Two thin ball bearings carry the turning column of a desktop robot arm, and this part sets the distance between them. Both are 30 × 37 × 4 mm and share one bore of 37.1 mm in a plastic housing.

Take the lower bearing's upper face as z = 0; the upper bearing's lower face must stand at z = 6. The outer rings are fixed in the housing, and their faces run from 33.8 to 37 mm in diameter. The inner rings turn with the column at up to 160°/s and measure 33.6 mm outside.

The upper bearing rests on this part, which therefore passes on the arm's weight and what a tool caught at full stretch adds: about 16 N along the axis. It is dropped in by hand while the bearings are being bonded. 4,000 a year.

Only the outer rings may touch the spacer, so it is a plain ring, 6 mm high. The bore is 34 mm, 0.2 mm clear of the turning inner rings when all is centred. The spacer can lie 0.075 mm off the housing's axis and a bearing 0.05 mm the other way, which still leaves 0.075 mm. The outside is 36.95 mm, so it drops into the 37.1 mm bore without force.

Strength decides nothing: 16 N on 164 mm² is 0.1 MPa. What counts is two flat, parallel faces and a height that stays as made. I turn it from aluminium 6061-T6 tube. A drawn tube's bore can be a tenth of a millimetre or more out of size or out of true with the turned outside, which would use up that 0.075 mm. So the tube is bought with a smaller bore, and bore and outside are cut in one clamping.

Chamfers of 0.3 mm on the outer edges lead it into the housing.

CAD program (OpenSCAD, mm):

```openscad
// Bearing spacer.

$fn = 192;

bearing_w = 4;  // a bearing's width
pair = 10;  // from the lower bearing's lower face to the upper bearing's lower face
spacer_bore = 34;
spacer_play = 0.05;
edge = 0.3;
seat = 37;  // the bearings' outside diameter

// The outside of the spacer between the bearings' outer rings, as [radius, z].
function spacer_profile() =
    let (r = (seat - spacer_play) / 2, high = pair - bearing_w)
    [[r - edge, high], [r, high - edge], [r, edge], [r - edge, 0]];

// A profile of [radius, z], revolved about z.
module turned(profile) {
    rotate_extrude() polygon(profile);
}

turned(concat(
    [[spacer_bore / 2, 0], [spacer_bore / 2, pair - bearing_w]],
    spacer_profile()
));
```
